Each drive wheel of a 480 kg laden robot hangs on a swinging arm that a spring presses to the floor; 400 arms are needed a year. From the pivot axis, the wheel's axle is 172 mm forward and 20.5 mm up. The pivot is a steel hub of 32 mm outside diameter. The wheel's reducer has an 80 mm spigot, a 110 mm flange 10 mm thick, and six M6 × 20 screws on a 96 mm circle. The spring's axis is 272 mm forward, and its 12 mm seat plate, with its top 21 mm up, joins the arm's front end. The arm swings 3.4° each way; at full droop it lands on a buffer 240 mm forward whose top is 12 mm below the pivot. The tyre pushes up with as much as 1,000 N, 48 mm outside the reducer's mounting face.

The wheel stands outside the arm, so twist matters more than plain bending. I use a flat 20 mm plate of S355, laser-cut and then welded to the hub and the spring seat. The wheel's load acts 58 mm from the plate's middle and twists it with 1,000 × 0.058 = 58 N m. At the slimmest part, about 44 × 20 mm halfway to the pivot, that is roughly 13 MPa, which leaves a wide margin for kerbs and knocks.

The plate widens to a 110 mm disc under the reducer's flange. The six M6 screws reach 10 mm into it. After welding, the 80.04 mm seat is bored and the face under the flange skimmed clean, in one set-up with the hub, so that axle and pivot are parallel. Towards the spring the arm narrows to a nose 28 mm high. Its underside lies just high enough to meet the buffer at 3.4° of droop.

The model, in CadQuery:

```python
"""Rocker arm. It leads from its pivot to the wheel, and on to the spring.
x runs backwards from the wheel's axle and y up from the floor, so the pivot axis is at (172, 62)."""

import math
import cadquery as cq


def sin(a):
    return math.sin(math.radians(a))


def cos(a):
    return math.cos(math.radians(a))


def tan(a):
    return math.tan(math.radians(a))


def polar(r, angle, centre=(0, 0)):
    return centre[0] + r * cos(angle), centre[1] + r * sin(angle)


def ring(d, count, start=0, centre=(0, 0)):
    return [polar(d / 2, start + 360 * k / count, centre) for k in range(count)]


LEAD_IN = 0.5
GROUND = 25
WHEEL_D = 165
AXLE_Z = WHEEL_D / 2
DRIVE_SPIGOT = 80
DRIVE_FLANGE_D = 110
DRIVE_SCREWS = ring(96, 6, centre=(0, AXLE_Z))
ROCKER_T = 20
ROCKER_PIVOT_X = 172
PIVOT_Z = 62
SWING = 3.4
EYE_BOSS_R = 25
NOSE_TIP_X = -75
NOSE_TOP = 93
BUFFER_H = 15
PIVOT_HUB_D = 32
WELD_PLAY = 0.3
FLOOR_T = 10
FLOOR_Z = GROUND + FLOOR_T

ROCKER_EYE = (ROCKER_PIVOT_X, PIVOT_Z)
NOSE_Z = FLOOR_Z + BUFFER_H + (ROCKER_PIVOT_X - NOSE_TIP_X) * tan(SWING)

eye_boss = cq.Workplane("XY").moveTo(*ROCKER_EYE).circle(EYE_BOSS_R).extrude(ROCKER_T)
drive_flange = cq.Workplane("XY").moveTo(0, AXLE_Z).circle(DRIVE_FLANGE_D / 2).extrude(ROCKER_T)

result = (
    cq.Workplane("XY")
    .polyline([
        (NOSE_TIP_X, NOSE_Z), (-40, NOSE_Z), (40, 47),
        (ROCKER_PIVOT_X, PIVOT_Z - EYE_BOSS_R), (ROCKER_PIVOT_X, PIVOT_Z + EYE_BOSS_R),
        (92, PIVOT_Z + EYE_BOSS_R), (40, 116), (-40, 108), (NOSE_TIP_X, NOSE_TOP),
    ])
    .close()
    .extrude(ROCKER_T)
    .union(eye_boss)
    .union(drive_flange)
    .pushPoints([(0, AXLE_Z)]).circle((DRIVE_SPIGOT + 0.04) / 2).cutThruAll()
    .pushPoints(DRIVE_SCREWS).circle(6 / 2).cutThruAll()
    .pushPoints([ROCKER_EYE]).circle((PIVOT_HUB_D + WELD_PLAY) / 2).cutThruAll()
    .edges("%CIRCLE")
    .filter(lambda e: abs(e.radius() - (DRIVE_SPIGOT + 0.04) / 2) < 0.001)
    .chamfer(LEAD_IN)
)
```
